- Joins the two legs of a pair under a sloping belt conveyor, so that they cannot spread or sway.
- Both legs are upright 40 mm square tubes, 2 mm wall, with inner faces 316 mm apart.
- The brace meets them square, centred 170 mm above the floor.
- The tallest pair is 826 mm high. Someone may push its top sideways with 300 N.
- The legs stand on levelling feet, which hold no moment.
- Dry food room, wiped with a damp cloth: no open ends or ledges that hold powder.
- Three pairs a machine, 120 braces a year.

With feet that hold no moment, the brace has to keep the legs upright. Each leg takes 150 N. If I treat the legs' tops as hinged, the brace end sees 150 x 826 = 124 N m. A 40 x 40 x 2 mm tube has a section modulus of 3,540 mm³, which gives 35 MPa. The same section as the legs also lets the weld run face to face.

The piece is 304 tube sawn square to 316 mm. Both ends close against the legs, so the air inside would heat up and blow through the last gap of the weld. One 4 mm hole in the middle of one wall lets it out. That wall must face the floor when the brace is welded in, so that no powder falls into the tube.

The part in OpenSCAD (millimetres):

```openscad
// Leg brace, drawn standing on one end; in place it lies level, with its x, and so the vent, downward.

$fn = 96;

tube = 40;
tube_wall = 2;
tube_r = 3;
half = tube / 2;
wide_face = 158;
eps = 0.01;

module rounded_square(size, radius) {
    offset(r = radius)
        square(size - 2 * radius, center = true);
}

module square_tube(length) {
    difference() {
        linear_extrude(height = length)
            rounded_square(tube, tube_r);
        translate([0, 0, -eps])
            linear_extrude(height = length + 2 * eps)
                rounded_square(tube - 2 * tube_wall, tube_r - tube_wall);
    }
}

module vented_tube(length) {
    difference() {
        square_tube(length);
        translate([half + eps, 0, length / 2])
            rotate([0, -90, 0])
                cylinder(d = 4, h = tube_wall + 2 * eps);  // weld vent
    }
}

vented_tube(2 * wide_face);
```
